- Carries a 0.9 kg safety laser scanner low in the corner of a driverless carrier and lets a fitter level it from above.
- Datum: the scanner's axis and the top of the steel floor; x points outward.
- Scanner: 100 mm wide, underside 2 mm above the floor, flat back at x -57 with two M5 threads at y ±28, 30 mm up. Its cable leaves the back 27 mm up.
- Floor: M5 threads at (5, 64), (5, -64) and (-77, 52).
- Bracket and scanner lift out together through an opening 156 mm wide that ends at x 19; beyond that only a round bay, of 56 mm radius about the scanner's axis, lets the scanner's front through. A wall stands at x -145.
- The scan plane must be set level within 40 mm at a distance of 5 m.
- Vibration and light knocks; 60 a year.

Levelling in pitch and roll needs three feet, spread as wide as the opening allows. The base is therefore a U whose two arms pass 3 mm clear of the scanner, with an upright at the closed end for the scanner's back.

It is one piece of 4 mm S235, laser cut and bent once. The base is 150 mm wide and ends at x 16, so it passes the opening. The upright is 80 mm wide and reaches 60 mm above the floor, with two 5.5 mm holes for the scanner and a 16 mm hole for its cable.

Three holes over the floor's threads are tapped M10 x 1 for hollow levelling screws; the holding screws pass down through them. The rear screw stands 82 mm behind the front pair, so one turn of it tilts the scanner by 0.70°, or 61 mm at 5 m. Quarter turns, 15 mm each, set it finer than asked. Four threads in the sheet are few, so each screw also gets a lock nut. The base sits 3 mm off the floor to leave room for adjustment.

The model, in CadQuery:

```python
"""Scanner bracket. Stands on three hollow screws, which level the scanner in pitch and roll from above"""

import cadquery as cq

SCANNER_BACK = 57
SCANNER_SCREWS, BRACKET_SCREWS = [(-28, 30), (28, 30)], [(5, -64), (5, 64), (-77, 52)]
BRACKET_T, BRACKET_Z, BRACKET_BACK, BRACKET_ARM, BRACKET_UPRIGHT = 4, 3, -90, (16, 53, 75), (80, 60)
LEVELLER = (10, 1, 15)  # hollow levelling screw: thread, pitch and length
SCANNER_CABLE_Z = 27
CLEAR = {3: 3.4, 4: 4.5, 5: 5.5, 6: 6.6, 8: 9, 10: 11, 12: 13.5}

(tip, inner, outer), (wide, high) = BRACKET_ARM, BRACKET_UPRIGHT
front, top = -SCANNER_BACK, BRACKET_Z + BRACKET_T
bend_x, bend_z = front - 2 * BRACKET_T, BRACKET_Z + 2 * BRACKET_T  # centre of the bend

upright = (
    cq.Workplane("XZ")
    .moveTo(BRACKET_BACK, BRACKET_Z)
    .lineTo(bend_x, BRACKET_Z)
    .tangentArcPoint((front, bend_z), relative=False)
    .lineTo(front, high)
    .lineTo(front - BRACKET_T, high)
    .lineTo(front - BRACKET_T, bend_z)
    .tangentArcPoint((bend_x, top), relative=False)
    .lineTo(BRACKET_BACK, top)
    .close()
    .extrude(wide / 2, both=True)
)

plate = (
    cq.Workplane("XY", origin=(BRACKET_BACK, 0, BRACKET_Z))
    .box(tip - BRACKET_BACK, 2 * outer, BRACKET_T, centered=(False, True, False))
    .edges("|Z")
    .fillet(6)
)
gap = cq.Workplane("XY", origin=(bend_x, 0, BRACKET_Z)).box(
    100, 2 * inner, BRACKET_T, centered=(False, True, False)
)

levellers = (
    cq.Workplane("XY", origin=(0, 0, BRACKET_Z))
    .pushPoints(BRACKET_SCREWS)
    .circle(LEVELLER[0] / 2)
    .extrude(BRACKET_T)
)
screws = (
    cq.Workplane("YZ", origin=(front, 0, 0))
    .pushPoints(SCANNER_SCREWS)
    .circle(CLEAR[5] / 2)
    .extrude(-BRACKET_T)
)
cable = (
    cq.Workplane("YZ", origin=(front, 0, 0))
    .center(0, SCANNER_CABLE_Z)
    .circle(8)
    .extrude(-BRACKET_T)
)

result = plate.cut(gap).union(upright).cut(levellers).cut(screws).cut(cable)
```
